This flange fixes an 80 kV electrostatic paint atomizer to an earthed robot adapter and carries the head's 140 N, 30 N m of bending and 5 N m of twist; 100 are needed a year. From the adapter's face (z = 0), it meets an 80 mm spigot 3 mm high, six M5 countersunk screws on a 100 mm circle from 13°, and a 6 mm pin on that circle at -17°; it goes on last over a line plate whose 73.6 mm boss fills z 3 to 11.5 under a 76.9 mm rim, with five 13.4 mm scallops at 33 mm radius from 36° and an 8.4 mm keyway centred at 38.5 mm radius, 0°. Five M5 x 20 cap screws rise through the scallops into five support rods, threaded at z 14 to 30, while an 87 mm sleeve starts at z 68, seals at z 72.5 to 75.3, has an inner ring from z 78.5, and is keyed by two 3 x 10 mm dowels at 41 mm radius, 94° and 266°, standing 5 mm out.

The middle must be open for the line plate, so the flange is turned from 6061-T6 tube and its window milled. A 115 mm rim, 12 mm thick, leaves 1.9 mm outside the countersinks. These are 11.2 mm wide, because the cone of an M5 head is that wide at its sharp edge: in 9 mm countersinks the heads would stand about 1.1 mm proud. Toward the neck they reach in to 44.4 mm radius, so the round at the neck's root is 0.8 mm and ends 0.2 mm short of them. Bending puts about 2 × 30 / (6 × 0.05) = 200 N on the worst adapter screw, little for an M5.

The window's five lugs fill the boss's scallops and take the cap screws. Their 8.5 mm web ends level with the boss. Counterbores 5.2 mm deep hide the 5 mm heads and leave 3.3 mm to clamp. A key at 0° allows one position only.

The neck is 86.8 mm outside, to slide into the sleeve, and 77 mm inside, to pass the plate's rim. It ends at z 78, short of the sleeve's ring. Its 4.9 mm wall leaves about 0.9 mm outside each dowel. The recess and pin hole are H7, because they locate the spray head. Black anodising protects the outside. It also insulates, and a flange without earth could charge near the head and spark in solvent vapour. So the face at z = 0, the recess and the pin hole must be masked and stay bare, which also keeps the two H7 sizes.

The model, in build123d:

```python
"""Flange. It goes on last, over the line plate; the support rods' cap screws pass through its lugs."""

import math
from build123d import *

PLAY = 0.1  # pilots and spigots, off the shaft
EDGE = 0.5
POINT = 140  # drill points
CLEAR = {2.5: 2.7, 3: 3.4, 4: 4.5, 5: 5.5}
COUNTERBORE = {3: 6, 4: 7.5, 5: 9.5}
HEAD_SINK = {3: 3.2, 4: 4.5, 5: 5.2}
DOWEL_SEAT = 2.98
FLANGE_D, FLANGE_T, FLANGE_EDGE = 115, 12, 0.8
BOLTS, BOLT_CIRCLE, BOLT_FIRST, BOLT_D, BOLT_SINK = 6, 100, 13, 5.5, 11.2  # M5 screws of the wrist adapter, sunk to the sharp edge of their heads' cone
RECESS_D, RECESS_T, LOCATOR_D, LOCATOR_DEPTH = 80, 3, 6, 7  # H7 recess and pin hole for the adapter, as on an ISO 9409-1 face
LOCATOR_AT = BOLT_FIRST - 180 / BOLTS
NECK_D = 87
NECK_ROOT = 0.8  # ends short of the countersinks
NECK_BORE, NECK_END = 77, 78
WEB_T, WINDOW_D, WINDOW_LUG, WINDOW_KEY, WINDOW_ROUND = 8.5, 74, 13, 8, 4.5  # the web that carries the line plate
SPIGOT_D = NECK_D - 2 * PLAY
KEYS = (94, 266)
NECK_KEY_R = 41
NECK_KEY_DEPTH = 5
RODS = 5
ROD_R = 33
ROD_FIRST = 180 / RODS
FLIP = Rot(180, 0, 0)
HANGING = (Align.CENTER, Align.CENTER, Align.MAX)


def polar(r, angle):
    return r * math.cos(math.radians(angle)), r * math.sin(math.radians(angle))


ROD_ANGLES = [ROD_FIRST + 360 * k / RODS for k in range(RODS)]


class Round(float):
    """A corner's radius, where a plain number is its chamfer."""


def section(*corners):
    """The half section of a turned piece, from corners (diameter, z) or (diameter, z, chamfer or Round)."""
    with BuildSketch() as half:
        Polygon(*[(c[0] / 2, c[1]) for c in corners], align=None)
        for d, z, size in (c for c in corners if len(c) == 3):
            corner = half.vertices().sort_by_distance((d / 2, z))[0]
            (fillet if isinstance(size, Round) else chamfer)(corner, size)
    return Plane.XZ * half.sketch


def point_length(d, angle=POINT):
    return d / 2 / math.tan(math.radians(angle / 2))


def drilled(d, depth):
    """A blind hole with its drill's point, down from z = 0."""
    with BuildPart() as hole:
        revolve(section((0, 0), (d, 0), (d, -depth), (0, -depth - point_length(d))), Axis.Z)
    return hole.part


def ream_drill(d):
    return round((d - 0.15) * 20) / 20


def reamed(d, depth):
    """A blind reamed hole, drilled 1 deeper, down from z = 0."""
    with BuildPart() as hole:
        add(drilled(ream_drill(d), depth + 1))
        Cylinder(d / 2, depth, align=HANGING)
    return hole.part


def window(play=0):
    """The opening in the flange's web: a lug stands in it under each support rod, and a key lets the line plate in one way only"""
    with BuildSketch() as opening:
        Circle(WINDOW_D / 2 - play)
        with PolarLocations(ROD_R, RODS, ROD_FIRST):
            Circle(WINDOW_LUG / 2 + play, mode=Mode.SUBTRACT)
        with Locations((NECK_BORE / 2, 0)):
            Circle(WINDOW_KEY / 2 + play, mode=Mode.SUBTRACT)
        fillet(opening.vertices().filter_by(lambda v: abs(math.hypot(v.X, v.Y) - WINDOW_D / 2 + play) < 0.01), WINDOW_ROUND - play)
    return opening.sketch


def flange_blank():
    web, core = RECESS_T + WEB_T, 2 * ROD_R - WINDOW_LUG - 1
    return section((RECESS_D, 0, EDGE), (FLANGE_D, 0, EDGE), (FLANGE_D, FLANGE_T, FLANGE_EDGE), (SPIGOT_D, FLANGE_T, Round(NECK_ROOT)), (SPIGOT_D, NECK_END, 0.6),
                   (NECK_BORE, NECK_END, EDGE), (NECK_BORE, web), (core, web), (core, RECESS_T), (RECESS_D, RECESS_T))


with BuildPart() as flange:
    revolve(flange_blank(), Axis.Z)
    extrude(window(), RECESS_T + WEB_T, mode=Mode.SUBTRACT)
    with Locations((0, 0, FLANGE_T)), PolarLocations(BOLT_CIRCLE / 2, BOLTS, BOLT_FIRST):
        Cylinder(BOLT_D / 2, FLANGE_T, align=HANGING, mode=Mode.SUBTRACT)
        Cone(0, BOLT_SINK / 2, BOLT_SINK / 2, align=HANGING, mode=Mode.SUBTRACT)
    with Locations(*[Pos(*polar(ROD_R, angle), RECESS_T) * FLIP for angle in ROD_ANGLES]):
        CounterBoreHole(CLEAR[5] / 2, COUNTERBORE[5] / 2, HEAD_SINK[5], WEB_T)
    with Locations(Pos(polar(BOLT_CIRCLE / 2, LOCATOR_AT)) * FLIP):
        add(reamed(LOCATOR_D, LOCATOR_DEPTH), mode=Mode.SUBTRACT)
    with Locations(*[(*polar(NECK_KEY_R, angle), NECK_END) for angle in KEYS]):
        add(reamed(DOWEL_SEAT, NECK_KEY_DEPTH + 0.5), mode=Mode.SUBTRACT)

result = flange.part
```
